In a small robot's gearbox, a motor's worm drives this gear, which passes the motion to a spur wheel on the next shaft.

Distances are along the shaft from its shoulder towards its free end.
- Shaft: 2.5 mm steel, turned down to 2 mm over the last 11.7 mm and knurled to 2.04 mm near the free end. A 5 mm thrust washer sits on the 2.5 mm rod, its face level with the shoulder.
- Worm: acetal, single start, module 0.5, 6 mm outside diameter. Its axis crosses at 9.5 mm, 5.65 mm from the shaft's axis. One worm turn must move this gear by 1/12 turn.
- Spur wheel: acetal, 22 teeth, module 0.5, 20° pressure angle, 2 mm wide, from 3.9 to 5.9 mm. Centre distance 8.65 mm.
- Stalled load: 8 N mm, with 1.1 N along the shaft.
- The gear slides endwise into mesh at assembly.
- Small moulded bores vary by ±0.05 mm.

One set of teeth can meet both partners, because the worm and the spur wheel run side by side. The gear therefore has 12 straight teeth, 9 mm long, which cover both tracks. Two separate gears would need a joint between them that carries the torque.

Both partners are acetal, so this gear is nylon, a pair that runs well with little grease. At stall the tooth force is 8/3 = 2.7 N, small for module 0.5. A profile shift of +0.3 thickens the roots and suits the 8.65 mm centres. The ends of the teeth that enter the mesh first are chamfered.

A 4.6 mm hub fills the rest of the 11.7 mm length and bears on the washer. The bore is 1.9 mm where it grips the knurl, an interference of 0.14 mm, so the gear must be pressed on. It opens to 2.1 mm at the hub's end, which starts easily over the knurl and stops at the shoulder. The hub tapers by 0.7° to leave the mould.

The part in CadQuery (millimetres):

```python
"""Worm pinion.

z = 0 is at the shaft's free end, and the hub meets the shoulder at z = 11.7; a distance from the shoulder is 11.7 - z.
"""

import math
import cadquery as cq

DRAFT = 0.7
MODULE, PRESSURE_ANGLE, BACKLASH = 0.5, 20, 0.1
SHIFT = 0.3  # profile shift, in modules
WORM_PINION_TEETH = 12
GEAR_W, GEAR_GAP, TOOTH_LEAD = 2, 1.1, 0.4
OUTPUT_HUB_OUT = 0.8
GEAR_L, WORM_PINION_W, WORM_PINION_HUB_D = 11.7, 9, 4.6  # the whole gear is as long as the shaft's turned-down end
SEAT_D, SEAT_BORE, SEAT_SLIP = 2, 1.9, 2.1  # the shaft's turned-down end, the bore that grips its 2.04 knurl, and the bore's wide mouth
GEAR_GRIP = GEAR_L - GEAR_GAP - GEAR_W - OUTPUT_HUB_OUT


def polar(radius, degrees):
    angle = math.radians(degrees)
    return radius * math.cos(angle), radius * math.sin(angle)


def section(*corners):
    """A half section (radius, height), ready to revolve about Z."""
    return cq.Workplane("XZ").polyline(corners).close()


def spur_teeth(count, shift):
    """An involute spur outline with rounded roots and a tooth on +X."""
    alpha = math.radians(PRESSURE_ANGLE)
    pitch = MODULE * count / 2
    base, tip, root = pitch * math.cos(alpha), pitch + MODULE * (1 + shift), pitch - MODULE * (1.25 - shift)
    thickness = MODULE * (math.pi / 2 + 2 * shift * math.tan(alpha)) - BACKLASH / 2

    def flank(radius, tooth, side):
        roll = math.acos(min(base / radius, 1))
        half = thickness / (2 * pitch) + math.tan(alpha) - alpha - math.tan(roll) + roll
        return polar(radius, 360 * tooth / count + side * math.degrees(half))

    blend = root + MODULE / 4
    foot = max(base, blend)
    middle = (foot + tip) / 2
    outline = cq.Workplane("XY").moveTo(*flank(blend, 0, -1))
    for tooth in range(count):
        if foot > blend:
            outline = outline.lineTo(*flank(foot, tooth, -1))
        outline = (
            outline.threePointArc(flank(middle, tooth, -1), flank(tip, tooth, -1))
            .lineTo(*flank(tip, tooth, 1))
            .threePointArc(flank(middle, tooth, 1), flank(foot, tooth, 1))
        )
        if foot > blend:
            outline = outline.lineTo(*flank(blend, tooth, 1))
        outline = outline.threePointArc(polar(root, 360 * (tooth + 0.5) / count), flank(blend, tooth + 1, -1))
    return outline.close()


def tooth_lead(count, z):
    """The chamfer on a pinion's leading tooth ends, which slide into mesh."""
    tip = MODULE * (count / 2 + 1 + SHIFT)
    return section((tip - TOOTH_LEAD, z), (tip + TOOTH_LEAD, z - 2 * TOOTH_LEAD), (tip + TOOTH_LEAD, z))


def seat_bore():
    """It grips the knurl at its outer end and then opens in a taper, so the hub's thinner wall is hardly stretched; its inner face meets the shaft's shoulder."""
    grip, slip = SEAT_BORE / 2, SEAT_SLIP / 2
    return section((0, 0), (grip, 0), (grip, GEAR_GRIP - GEAR_W / 2), (SEAT_D / 2, GEAR_GRIP), (slip, GEAR_L), (0, GEAR_L))


hub = (
    cq.Workplane("XY", origin=(0, 0, WORM_PINION_W))
    .circle(WORM_PINION_HUB_D / 2)
    .extrude(GEAR_L - WORM_PINION_W, taper=DRAFT)
)

result = (
    spur_teeth(WORM_PINION_TEETH, SHIFT)
    .extrude(WORM_PINION_W)
    .cut(tooth_lead(WORM_PINION_TEETH, WORM_PINION_W).revolve(360, (0, 0, 0), (0, 1, 0)))
    .union(hub)
    .cut(seat_bore().revolve(360, (0, 0, 0), (0, 1, 0)))
)
```
